A wavy line of cyan light crosses the robot's chest. Design the piece that fills the slot and spreads the light evenly; 1,000 a year.

Datum: the slot's middle on the robot's centre plane, x sideways, z up, in the plane of the LED bar's front face. The slot is symmetrical. Its centre height and opening there:

| x | z | opening |
|---|---|---|
| 0 | 0 | 10.2 |
| 30 | −2 | 9.4 |
| 55 | −10 | 8.2 |
| 80 | −19 | 7.0 |
| 102 | −17 | 5.8 |
| 122 | −13 | 4.2 |

Its edges open toward the front by 0.7° a side; its ends are square, with the same taper, and lie at x = ±121.7 in the cover. The chest cover is 2.5 mm thick. Its surface lies about 5 mm ahead of the datum plane in the middle and curves back some 35 mm by the slot's ends; the guide sits flush with it. The LED bar, 100 × 16 × 4 mm and 1 W, is centred at z = −5 and taped to the guide. The guide goes in from the front and is glued. Visitors touch it.

Touch and a long, thin, curved shape call for a tough plastic that passes light. I mould it in diffusing polycarbonate, which needs no paint.

The outline follows the slot with 0.1 mm a side for glue, at the ends too. As drawn, that leaves no room for the gate's scar: the cut at x = ±122 was meant to make it, but the tapered piece already ends at ±121.6. The cut must move in to ±121, which leaves 0.7 mm at each end. Its flanks have the slot's taper, so the piece leaves its mould toward the front and goes in from the same side. The taper doesn't stop it: the gap would close only after 0.1 / tan 0.7° = 8 mm, and the cover is 2.5 mm thick. A rest behind the slot must hold the guide flush until the glue has set. The outer face continues the chest's curve.

Most of the guide is 2.5 mm thick, like the cover round it. Over the middle 104 mm the back is filled out to a flat land in the datum plane, where the guide is 3 to 5 mm thick. The LED bar needs that land: it is 16 mm high and the slot only 10, so on a thinner guide the bar would strike the inside of the chest cover. The land gives the tape a flat face, but at the bar's upper corners the cover's inside comes within 0.1 mm of the datum plane. So the tape must be foam, at least 0.5 mm thick, to hold the bar clear. Beyond the bar's ends, the bar's light would have to spread through the guide itself. It wouldn't get far: a diffusing plastic 2.5 mm thick lets it out through its faces within a centimetre or two, and 72 mm lie beyond the bar at each end. Some 50 mm of the line at each end would stay dark, so the whole line needs LEDs behind it. I ask the LED bar's designer for two flexible strips, fed from the bar and cut to the wave, from the land's ends at x = ±52 to x = ±120. They narrow from 7 to 3 mm, to stay on the guide's back, and have LEDs no more than 3 mm apart, so that the guide blends them. Each lights about half the bar's area, so it needs about 0.5 W to the bar's 1 W. So narrow a strip has no room for tape beside its LEDs; the tape covers them and must be clear.

The model, in build123d:

```python
"""Light guide, in the robot's coordinates: x sideways, y to the back, z up from the floor. The brief's datum lies at (0, -107.5, 1291)."""

import math
from collections import namedtuple
from functools import cache
from build123d import *

X, Y, Z = Vector(1, 0, 0), Vector(0, 1, 0), Vector(0, 0, 1)
MOULD_WALL = 2.5
DRAFT = 0.02  # the flanks lean by 0.6 of it, 0.7 degrees a side
TRUNK_ROWS = [(1015, -116, 116, -81, 118, 3.8, 3, 42), (1060, -117, 117, -83, 120, 3.8, 3, 42), (1110, -121, 121, -86, 123, 3.8, 3, 42), (1170, -130, 130, -92, 125, 3.7, 3, 42),
              (1230, -139, 139, -104, 125, 3.6, 3, 42), (1275, -143, 143, -113, 124, 3.4, 3, 27), (1320, -145, 145, -108, 120, 3.1, 2.8, 12), (1360, -146, 146, -93, 110, 2.9, 2.6, 12),
              (1385, -145, 145, -78, 99, 2.7, 2.5, 12), (1402, -136, 136, -63, 89, 2.5, 2.4, 12), (1418, -115, 115, -47, 78, 2.4, 2.3, 12), (1434, -82, 82, -26, 58, 2.3, 2.3, 12)]
LIGHT_LINE = [(0, 1291, 5), (30, 1289, 4.6), (55, 1281, 4), (80, 1272, 3.4), (102, 1274, 2.8), (122, 1278, 2)]  # x, z, half height
SIDE, FRONT, TOP = Plane.YZ, Plane.XZ, Plane.XY  # sketches in (y, z), (x, z) and (x, y)
CUT = Mode.SUBTRACT


def outline(*points):
    """A polygon of corners (u, v) or (u, v, radius of the corner)."""
    tips, runs = [Vector(p[0], p[1]) for p in points], []
    for k, p in enumerate(points):
        here, radius = tips[k], p[2] if len(p) > 2 else 0
        a, b = (tips[k - 1] - here).normalized(), (tips[(k + 1) % len(tips)] - here).normalized()
        half = math.acos(max(-1, min(1, a.dot(b)))) / 2
        runs.append((here + a * (radius / math.tan(half)), here + (a + b).normalized() * (radius / math.sin(half) - radius), here + b * (radius / math.tan(half))) if radius else (here,))
    return closed(runs)


def closed(runs):
    edges = []
    for run, following in zip(runs, runs[1:] + runs[:1]):
        edges += [Edge.make_three_point_arc(*run)] if len(run) == 3 else []
        edges += [Edge.make_line(run[-1], following[0])] if (run[-1] - following[0]).length > 1e-6 else []
    return Face(Wire(edges))


def oblong(u0, u1, v0, v1, radius=0):
    return outline((u0, v0, radius), (u1, v0, radius), (u1, v1, radius), (u0, v1, radius))


def prism(view, start, stop, sketch):
    """A sketch drawn out between two values of x (SIDE), y (FRONT) or z (TOP)."""
    way = X if view is SIDE else Y if view is FRONT else Z
    return Solid.extrude(sketch.moved(Pos(way * start) * view.location), way * (stop - start))


def section(z, x0, x1, y0, y1, front, back, mid, rise, draft=0):
    """Four curves round a row. With draft, both halves lean in from the widest line."""
    x, edges = (x0 + x1) / 2, []
    for side, y, fullness, way in ((x1, y1, back, 1), (x0, y1, back, -1), (x0, y0, front, 1), (x1, y0, front, -1)):
        k = (8 * 2 ** (-1 / fullness) - 4) / 3
        lean = math.copysign(math.tan(math.radians(draft)) * k * abs(y - mid), side - x)
        poles = [(side, mid), (side - lean, mid + k * (y - mid)), (x + k * (side - x), y), (x, y)][::way]
        edges.append(Edge.make_bezier(*[(u, v, z + rise * v) for u, v in poles]))
    return Wire(edges)


def even(rows, count):
    """Rows at even steps, on curves that pass through the given ones and never overshoot them."""
    steps = [math.hypot(b[0] - a[0], max(abs(v - u) for u, v in zip(a[1:5], b[1:5]))) for a, b in zip(rows, rows[1:])]
    rates = [[(v - u) / h for u, v in zip(a, b)] for a, b, h in zip(rows, rows[1:], steps)]
    slopes = [rates[0], *([2 * p * q / (p + q) if p * q > 0 else 0 for p, q in zip(a, b)] for a, b in zip(rates, rates[1:])), rates[-1]]
    out = []
    for i in range(count):
        s, k = i * sum(steps) / (count - 1), 0
        while k < len(steps) - 1 and s > steps[k]:
            s, k = s - steps[k], k + 1
        t, h = s / steps[k], steps[k]
        out.append([(1 + 2 * t) * (1 - t) ** 2 * a + t * (1 - t) ** 2 * h * p + t * t * (3 - 2 * t) * b + t * t * (t - 1) * h * q for a, b, p, q in zip(rows[k], rows[k + 1], slopes[k], slopes[k + 1])])
    return out


def rounded(row, depth, power_x, power_y, lean=0):
    """Rows that close an end over depth, from its tip; a power of 2 gives a circle in that view. lean: the tip rises so much along y, for draft."""
    z, x0, x1, y0, y1, front, back, mid, rise = row
    x, out = (x0 + x1) / 2, []
    for angle in (7, 14, 22, 31, 40, 50, 60, 70, 80, 90):
        h = math.cos(math.radians(angle))
        tilt = lean * h ** 8
        fx, fy = ((1 - h ** p) ** (1 / p) for p in (power_x, power_y))
        out.append((z + depth * (1 - h) - tilt * mid, x + (x0 - x) * fx, x + (x1 - x) * fx, mid + (y0 - mid) * fy, mid + (y1 - mid) * fy, front + (2.3 - front) * h * h, back + (2.3 - back) * h * h, mid, rise + tilt))
    return out


def inset(rows, wall):
    """The rows of the room inside a wall."""
    out = []
    for k, row in enumerate(rows):
        a, b, new = rows[max(k - 1, 0)], rows[min(k + 1, len(rows) - 1)], list(row)
        for i in range(1, 5):
            j = i if i > 2 else 7
            across, up = b[i] - a[i], b[0] + b[8] * b[j] - a[0] - a[8] * a[j]
            new[i] += wall * math.hypot(across, up) / abs(up - row[8] * (b[j] - a[j])) * (1 if i % 2 else -1)
        out.append(new)
    return out


def skin(rows, wall=0, start=None, end=None, draft=0, pitch=18):
    """A smooth solid along z through rows. start, end: (depth, power in x, power in y) rounds that end. With wall: the room inside, which runs past an open end."""
    rows = [(*r[:7], r[7] if len(r) > 7 else (r[3] + r[4]) / 2, r[8] if len(r) > 8 else 0) for r in rows]
    count = min(max(round((rows[-1][0] - rows[0][0]) / pitch), 7) + 7 * bool(start) + 7 * bool(end), 36)
    rows = inset(rows, wall) if wall else rows
    for way, how in ((1, start), (-1, end)):
        first, *rest = rows[::way]
        first = (first[0] + way * (wall if how else -0.2 * bool(wall)), *first[1:])
        rows = ((rounded(first, way * (how[0] - wall), *how[1:]) if how else [first]) + rest)[::way]
    return Solid.make_loft([section(*row, draft) for row in even(rows, count)])


def carve(solid, *cutters):
    """A lofted solid less its cutters, as a list of solids from the largest down."""
    with BuildPart() as part:
        add(solid)
        for cutter in cutters:
            add(cutter, mode=CUT, clean=False)
    return sorted(part.solids(), key=lambda s: -s.bounding_box(optimal=False).diagonal)


Moulding = namedtuple("Moulding", "way outer room beyond openings wells rims", defaults=[(), (), ()])


def behind(way, at=0):
    """The space beyond a flat parting, which crosses the axis of way at a value of x, y or z."""
    return prism(SIDE if way.X else FRONT if way.Y else TOP, at, at - 300 * sum(way), oblong(-300, 300, -600, 1800))


def light_wedge(play=0):
    """The wavy line across the chest; it narrows inward by the draft."""
    line, wires = [(-x, z, h) for x, z, h in LIGHT_LINE[:0:-1]] + LIGHT_LINE, []
    for y in (-160, -40):
        grow = play + (LIGHT_Y - y) * DRAFT * 0.6
        upper, lower = (Edge.make_spline([Vector(x + math.copysign(grow, x) * (abs(x) == line[-1][0]), y, z + s * (h + grow)) for x, z, h in line], parameters=[x for x, _, _ in line]) for s in (1, -1))
        wires.append(Wire([upper, Edge.make_line(upper @ 1, lower @ 1), lower, Edge.make_line(lower @ 0, upper @ 0)]))
    return Solid.make_loft(wires, ruled=True)


@cache
def trunk_skin():
    return skin(TRUNK_ROWS, draft=1.5), skin(TRUNK_ROWS, MOULD_WALL, draft=1.5)


LIGHT_Y = -107.5


def panel_of(way, zone, room, wells=()):
    """The panel that a zone takes from the trunk's skin."""
    return Moulding(way, trunk_skin()[0], room, behind(way, 60 * way.Y), [prism(FRONT, 50 * way.Y, 150 * way.Y, oblong(-200, 200, 1000, 1450)).cut(zone)], wells)


def light_guide_moulding():
    ends = prism(FRONT, -150, 0, oblong(-LIGHT_LINE[-1][0], LIGHT_LINE[-1][0], 1200, 1350))  # must move in to 121 to make room for the gate's scar
    return panel_of(-Y, light_wedge().intersect(ends).solids()[0], carve(trunk_skin()[1], prism(FRONT, -150, LIGHT_Y, oblong(-52, 52, 1270, 1305)))[0])


shell = light_guide_moulding()

result = carve(shell.outer, shell.beyond, shell.room, *shell.rims, *[holes for holes in (shell.openings, shell.wells) if holes])[0]
```
